Three flat leads, 0.5 to 0.6 mm thick, run from a robot hand's thumb into its palm through a window in a cast aluminium plate. Protect them from the window's edges.

Datum: centre of the wrist face, x toward the thumb, y from palm to back, z toward the fingertips. The plate lies from y −14.8 to −11.8. The window is a slot 4.6 mm wide with round ends, centred at x −9.5, z 22 and x −4.5, z 18.5.

On the palm side the leads roll in a loop, centred only 2.1 mm off the plate, as the thumb's base turns through 76 degrees. Nothing may stand up there. The back of the plate is free for 2 mm. The liner goes in from the back and must stay put. Dry indoor use; 3,000 a year.

The leads rub here each time the thumb turns, so the lining should be soft and have no hard edge of its own. I press it in silicone and bond it in.

The sleeve fills the slot through the full 3 mm of the plate. Its wall is 0.5 mm, which leaves an opening of 9.7 × 3.6 mm, ample for three leads with 1.6 mm of thickness between them.

On the palm side it ends flush with the plate, because the loop rolls just in front. The flange is therefore on the back: 0.5 mm thick and 0.5 mm wider than the slot all round. It stops the liner at the right depth as it is pushed in and adds some area for the glue. With a flange on one side only, the liner goes in without being folded.

The part in FreeCAD (millimetres):

```python
"""Window liner. Keeps the thumb's leads off the edges of the frame's window, beside which their loop rolls."""

import FreeCAD as App
import Part
from FreeCAD import Vector

PLATE_Y = (-14.8, -11.8)
LEAD_WINDOW = ((-9.5, 22), (-4.5, 18.5), 2.3)
LINER = 0.5                             # the sleeve's wall, and the flange's thickness and overhang


def hull(a, b, radius):
    """The face that a band round two circles of one radius encloses, in (x, z)."""
    a, b = Vector(a[0], 0, a[1]), Vector(b[0], 0, b[1])
    along = (b - a).normalize() * radius
    side = Vector(-along.z, 0, along.x)
    curves = [
        Part.LineSegment(a + side, b + side),
        Part.Arc(b + side, b + along, b - side),
        Part.LineSegment(b - side, a - side),
        Part.Arc(a - side, a - along, a + side),
    ]
    return Part.Face(Part.Wire([c.toShape() for c in curves]))


def along_y(face, y0, y1):
    """Extrudes a face drawn in (x, z)."""
    return face.translated(Vector(0, y0, 0)).extrude(Vector(0, y1 - y0, 0))


def lead_window(less=0.0):
    return hull(*LEAD_WINDOW[:2], LEAD_WINDOW[2] - less)


part = along_y(lead_window(), *PLATE_Y)
part = part.fuse(along_y(lead_window(-LINER), PLATE_Y[1], PLATE_Y[1] + LINER))      # flange
part = part.cut(along_y(lead_window(LINER), -20, 0))

result = part.removeSplitter()
Part.show(result)
```
